- Job: the first gear of a toy's spring motor. It takes the spring's torque from a ratchet and drives a pinion, and it stands still while the child winds.
- Datum: arbor axis, z forward.
- Arbor: steel, 2.0 mm. The gear runs on it during winding.
- Pinion: 9 teeth, module 0.3, 20°, shifted out by 0.3 module, 7.35 mm away. The ratio wanted is 40 to 9.
- Ratchet on the arbor: two springy pawls, opposite each other, 4.54 mm radius at rest, z -2.25 to -1.2. They must slip one way and drive the other: seen from the front, they drive clockwise.
- Room: a deck in front at z -1.1, a cover behind at -7.0. A neighbouring wheel's front face is at z -3.5; behind that face its teeth come within 2.5 mm of the arbor's axis.
- Load: 18 N·mm at 12 rpm.
- Greased; 300,000 a year.

With 40 teeth the torque makes a tooth force of 18 / 6 = 3 N, which moulded acetal bears, and it runs well on the steel arbor.

To save depth, the ratchet's teeth are inside the gear. A recess 1.1 mm deep in the front face holds ten saw teeth between 4.2 and 4.6 mm radius. Ten is even, so both pawls drop in together and share the load. That leaves a rim of 0.9 mm under the gear's own teeth and a web of 0.8 mm.

The teeth are 1.9 mm wide. They are shifted in by 0.3 module to match the pinion and keep its centre distance, and thinned by 0.07 mm for backlash.

Behind the web a hub 3.9 mm across runs back to 0.05 mm from the cover. It slips past the neighbouring wheel, and its bore of 4.65 mm length keeps the gear square. The gate lies in a slot in the hub's end, so its scar can't rub the cover.

CAD program (build123d, mm):

```python
"""Main gear."""

import functools
import math
from build123d import *

DRAFT = 1.0
LEAST_DRAFT = 0.5
LEAD = 0.3  # lead-in of pegs and holes
GATE_SLOT_W = 1.2
FACE_WELL = 0.5
MODULE, BACKLASH = 0.3, 0.07
MAIN_TEETH, FIRST_TEETH, OUTPUT_TEETH, WHEEL_TEETH, PINION_TEETH = 40, 9, 32, 31, 8
SHIFT = {FIRST_TEETH: 0.3, MAIN_TEETH: -0.3, OUTPUT_TEETH: -0.3, PINION_TEETH: 0.35, WHEEL_TEETH: -0.35}
WHEEL_TOOTH, PINION_TOOTH = (1.15, 1.25), (0.9, 1.45)  # addendum and dedendum, in modules
ARBOR_D = 2.0
RUN, END_PLAY = 0.06, 0.05  # across a gear's bearing, and at each end of its hub
CASE_RIM = -7.0
MAIN_LAYER = (-3.1, -1.2)
HUB_WALL = 0.95
RATCHET_R = 4.6
RATCHET_DEPTH = 0.4
RATCHET_TEETH = 10
RATCHET_FLOOR = -2.3


def polar(r, angle, about=(0, 0)):
    return about[0] + r * math.cos(math.radians(angle)), about[1] + r * math.sin(math.radians(angle))


def turned(*points):
    """A solid of revolution about z, through (r, z)."""
    return Solid.revolve(Face(Wire.make_polygon([(r, 0, z) for r, z in points])), 360, Axis.Z)


def peg(d, root, tip, lead=LEAD, draft=0.0):
    """A post that narrows toward its chamfered tip."""
    r = d / 2 - abs(tip - root) * math.tan(math.radians(draft))
    return turned((0, root), (d / 2, root), *([(r, tip - math.copysign(lead, tip - root))] if lead else []), (r - lead * 0.7, tip), (0, tip))


def hole(d, mouth, floor, lead=LEAD, draft=0.0):
    """A hole with a lead-in at its mouth."""
    r = d / 2 - abs(floor - mouth) * math.tan(math.radians(draft))
    return turned((0, mouth), (d / 2 + lead * 0.6, mouth), (d / 2, mouth + math.copysign(lead, floor - mouth)), (r, floor), (0, floor))


def gate_slot(a, b, face, depth):
    """A slot from a to b in the end of a hub. The gate lies on its floor, so that the scar stays clear of what the end runs on."""
    return prism(bar(a, GATE_SLOT_W / 2, b), face, face + depth, DRAFT)


def prism(face, z0, z1, draft=0.0):
    """A face of the xy plane raised from z0 to z1; it narrows toward z1 by the draft."""
    face = face.faces()[0].moved(Pos(0, 0, z0))
    if (face.normal_at().Z > 0) != (z1 > z0):
        face = -face
    return Solid.extrude_taper(face, (0, 0, z1 - z0), draft) if draft else Solid.extrude(face, (0, 0, z1 - z0))


def outline(*points):
    return Face(Wire.make_polygon(points))


def bar(a, ra, b, rb=None):
    """Two round ends and the tangents between them."""
    rb = ra if rb is None else rb
    way = math.degrees(math.atan2(b[1] - a[1], b[0] - a[0]))
    turn = math.degrees(math.acos((ra - rb) / math.dist(a, b)))
    a0, a1, b0, b1 = polar(ra, way + turn, a), polar(ra, way - turn, a), polar(rb, way - turn, b), polar(rb, way + turn, b)
    return Face(Wire([Edge.make_three_point_arc(a0, polar(ra, way + 180, a), a1), Edge.make_line(a1, b0),
                      Edge.make_three_point_arc(b0, polar(rb, way, b), b1), Edge.make_line(b1, a0)]))


def teeth(count):
    """An involute gear, 20 degrees, with a tooth on +x. Pinions are shifted out. Wheels are shifted in and give the backlash;
    their long tips keep the contact ratio over 1.1 when the bearings' play parts a pair."""
    shift, pitch = SHIFT[count], MODULE * count / 2
    (addendum, dedendum), thinned = (PINION_TOOTH, 0) if shift > 0 else (WHEEL_TOOTH, BACKLASH)
    base, root, tip = pitch * math.cos(math.radians(20)), pitch + MODULE * (shift - dedendum), pitch + MODULE * (shift + addendum)
    involute = lambda r: math.tan(a := math.acos(min(base / r, 1))) - a
    thickness = MODULE * (math.pi / 2 + 2 * shift * math.tan(math.radians(20))) - thinned
    half = lambda r: math.degrees(thickness / 2 / pitch + involute(pitch) - involute(r))
    flank = (max(base, root), (max(base, root) + tip) / 2, tip)
    edges = []
    for k in range(count):
        a, step = 360 * k / count, 360 / count
        up, down = [polar(r, a - half(r)) for r in flank], [polar(r, a + half(r)) for r in reversed(flank)]
        edges += [Edge.make_three_point_arc(*up), Edge.make_line(up[2], down[0]), Edge.make_three_point_arc(*down)]
        onward = polar(flank[0], a + step - half(flank[0]))
        edges.append(Edge.make_three_point_arc(down[2], polar(root, a + step / 2), onward) if base > root else Edge.make_line(down[2], onward))
    return Face(Wire(edges))


@functools.cache
def make_main_gear():
    step = 360 / RATCHET_TEETH
    saw = [polar(r, step * k + a) for k in range(RATCHET_TEETH) for r, a in ((RATCHET_R - RATCHET_DEPTH, -0.3), (RATCHET_R, -0.3), (RATCHET_R - 0.15, step * 0.45))]
    with BuildPart() as gear:
        add(prism(teeth(MAIN_TEETH), *MAIN_LAYER))
        add(peg(ARBOR_D + 2 * HUB_WALL, MAIN_LAYER[0], CASE_RIM + END_PLAY, 0.2, LEAST_DRAFT))
        add(prism(outline(*saw), MAIN_LAYER[1], RATCHET_FLOOR), mode=Mode.SUBTRACT)
        add(hole(ARBOR_D + RUN, RATCHET_FLOOR, CASE_RIM, 0.2), mode=Mode.SUBTRACT)
        add(gate_slot((0, 0), (0, RATCHET_R), CASE_RIM + END_PLAY, FACE_WELL), mode=Mode.SUBTRACT)
    return gear.part


result = make_main_gear()
```
